A pool robot is often hauled in by its cable. Inside the body, a clamp must take that pull before it reaches the plug.

Datum: the flat top of a fixed cradle, at the middle of the clamping place.

- Cable: 9 mm across, soft jacket, running level along the cradle. The cradle's round bed is 9 mm wide and reaches 4 mm below the datum. It is cut in the edges of two ribs that run across the cable, each 2 mm thick, 4.6 mm ahead of the datum and 4.6 mm behind it.
- Two cradle bosses are level with the datum, 11.5 mm to each side of the cable, cored for ST4.2 screws.
- The plug's end is 14 mm behind the datum. The cable leaves through the deck, 37 mm ahead, 6 mm aside and 48 mm up.
- Pull: 150 N upward, 6.5 mm ahead of the datum, and twisting.
- The cable must not kink where it turns up.
- Wet, 5 to 45 °C. 60,000 a year.

Grip comes from squeezing the jacket. The clamp's roof stands 4 mm above the cradle, so bed and roof leave 8 mm for a 9 mm cable when the screws are down.

The body is a saddle 13 mm long with an ear 3.5 mm thick on each side. Taken straight up at the front edge, the 150 N pull tips the clamp on the back of the cradle's rear rib, 5.6 mm behind the screws, so each screw takes 150 × 12.1/5.6 / 2 = 162 N. On the 4.5 mm from screw to saddle, that bends the 13 × 3.5 mm ear to 162 × 4.5 / 26.5 = 27.5 MPa. PP-GF30 carries this and doesn't soften in water.

The cable turns upward just ahead of the clamp, and a square edge there would cut into it. So the saddle runs on into a horn that curves up through 75°, with a 10 mm radius where the cable lies against it. A horn of 30° would be too short: a taut cable climbs from it to the deck's hole at about 60°, and would bend the last 30° over the horn's square end. From the longer horn the cable leaves at 67°, short of the end. The pull's line then passes 20 mm from the back of the rear rib, so each screw takes 150 × 20/5.6 / 2 = 268 N and the ear 46 MPa, which PP-GF30 still carries. Whether the cable takes the 10 mm bend without a kink is to be tested. Saddle and horn have walls of about 2.5 mm and are open below, so the cable's channel is formed without a loose core. Whether the grip holds 150 N is to be tested.

The part in CadQuery (millimetres):

```python
"""Cable clamp. Two screws draw it onto the cable, so that pull and twist go into the body and not into the plug; the cable bends up round its horn.
The brief's datum lies at (27, 21, 187) here; x points ahead and z up."""

import cadquery as cq

WALL = 2.5
SIDES = (1, -1)
BIG_CLEAR = 4.7
CABLE_D = 9
SOCKET_AT = (-9, 21)
CLAMP_AT, CLAMP_Z, CLAMP_L, CLAMP_T, CLAMP_SCREW, CLAMP_BITE, HORN_R = (27, SOCKET_AT[1]), 187, 13, 3.5, 11.5, 0.5, 14


def arch(foot, top, z0, z1, r):
    """A section from half width foot at z0 to half width top at z1, its upper corners rounded."""
    corners = [(-foot, z0), (foot, z0), (top, z1), (-top, z1), (-foot, z0)]
    return cq.Sketch().polygon(corners).vertices(">Y").fillet(r).reset()


def clamp_run(section, angle):
    """A section (y, z) run through the cable clamp, and on up its horn."""
    end = CLAMP_AT[0] + CLAMP_L / 2
    mouth = cq.Workplane("YZ", origin=(end, CLAMP_AT[1], CLAMP_Z)).placeSketch(section)
    return mouth.extrude(-CLAMP_L).union(mouth.revolve(angle, (0, HORN_R), (-1, HORN_R)))


def clamp_hollow():
    r = CABLE_D / 2
    return clamp_run(arch(r + 0.2, r, -8, r - CLAMP_BITE, r - 0.1), 76)


r = CABLE_D / 2 + WALL
clamp = (
    cq.Workplane("XY", origin=(*CLAMP_AT, CLAMP_Z))
    .box(CLAMP_L, 2 * CLAMP_SCREW + 10, CLAMP_T, centered=(True, True, False))
    .edges("|Z")
    .fillet(3)
    .faces(">Z")
    .workplane(origin=(*CLAMP_AT, CLAMP_Z + CLAMP_T))
    .pushPoints([(0, s * CLAMP_SCREW) for s in SIDES])
    .hole(BIG_CLEAR)
    .union(clamp_run(arch(r, r - 0.2, 0, r - CLAMP_BITE, r - 1), 75))  # a taut cable leaves the horn at 67 degrees
    .cut(clamp_hollow())
)

result = clamp
```
